Behind a scrubber robot's brushes, a suction chamber is bounded by two flexible lips. This is the front one: water has to pass under it while it slows the air. Heights are from the floor, x from the middle.

- It lies against a face curved to a radius of 1700 mm, from 14 to 50 mm high, which ends at x ±284.
- A strip that ends at x ±265 clamps it between 22 and 42 mm, with M4 screws at x ±50, ±150 and ±250, 32 mm high.
- In work the whole chamber sinks 3 mm, until small wheels carry it.
- Collect from at least 650 mm. Stay within 720 mm, and yield at door frames.
- Dirty water, detergent, grit.
- Cleaners replace it on site.
- 2,000 a year for new robots, plus spares.

A flat strip of 3 mm natural rubber bends easily to a 1700 mm radius, so there is no need to mould a curved lip. Natural rubber resists tearing by grit. A steel-rule die cuts outline, holes and notches in one stroke, which also suits spares.

The blade spans 680 mm, and its ends stand free of the clamp so that they fold at a door frame.

Its lower edge hangs 3 mm above the floor at first contact. When the chamber has sunk onto its wheels, the edge just meets the floor instead of being crushed.

Eleven notches, 5 mm wide and 6 mm high at 60 mm spacing, let the water in. Between them the edge stays closed and keeps the air fast.

Six 4.5 mm holes fit the clamp screws. The blade is the same on both sides of its middle, so it can be turned round when one face of the edge is worn.

The model, in OpenSCAD:

```openscad
// Front blade.

$fn = 96;
eps = 1;

FRONT_FACE = [294, 1700];  // y in the middle, radius
FRONT_BLADE = [340, 3];  // half the width, bottom
BLADE_T = 3;
BLADE_TOP = 49.5;
NOTCH_X = [-300:60:300];
NOTCH_SIZE = [5, 6];  // they let the water in under the front blade
STRIP_X = [-250:100:250];
STRIP_T = 2;
STRIP_Z = [22, 42];
SCREW_LENGTH = 10;
CLEAR = 4.5;  // for M4

half = FRONT_BLADE[0];
z0 = FRONT_BLADE[1];
z1 = BLADE_TOP;

// The angle from the middle of the curved face to the point at x.
function face_angle(x) = asin(x / FRONT_FACE[1]);

// The points along the curved face, moved forward from it by out.
function face_arc(out) = [
    for (i = [0:$fn])
        let (a = face_angle(half) * (2 * i / $fn - 1), r = FRONT_FACE[1] - out)
            [r * sin(a), FRONT_FACE[0] - FRONT_FACE[1] + r * cos(a)]
];

// Puts children at x on the curved face, moved forward by out, with y square to the face and to the rear.
module face_point(x, out = 0) {
    translate([0, FRONT_FACE[0] - FRONT_FACE[1], 0])
        rotate(-face_angle(x))
            translate([0, FRONT_FACE[1] - out, 0])
                children();
}

module blade() {
    near = face_arc(0);
    far = face_arc(BLADE_T);
    translate([0, 0, z0])
        linear_extrude(height = z1 - z0)
            polygon(concat(far, [for (i = [$fn:-1:0]) near[i]]));
}

module strip_screws() {
    for (x = STRIP_X)
        face_point(x, BLADE_T + STRIP_T + eps)
            translate([0, 0, (STRIP_Z[0] + STRIP_Z[1]) / 2])
                rotate([-90, 0, 0])
                    cylinder(d = CLEAR, h = SCREW_LENGTH + eps);
}

module notches() {
    for (x = NOTCH_X)
        face_point(x, BLADE_T + eps)
            translate([-NOTCH_SIZE[0] / 2, 0, z0 - NOTCH_SIZE[1]])
                cube([NOTCH_SIZE[0], BLADE_T + 2 * eps, 2 * NOTCH_SIZE[1]]);
}

difference() {
    blade();
    strip_screws();
    notches();
}
```
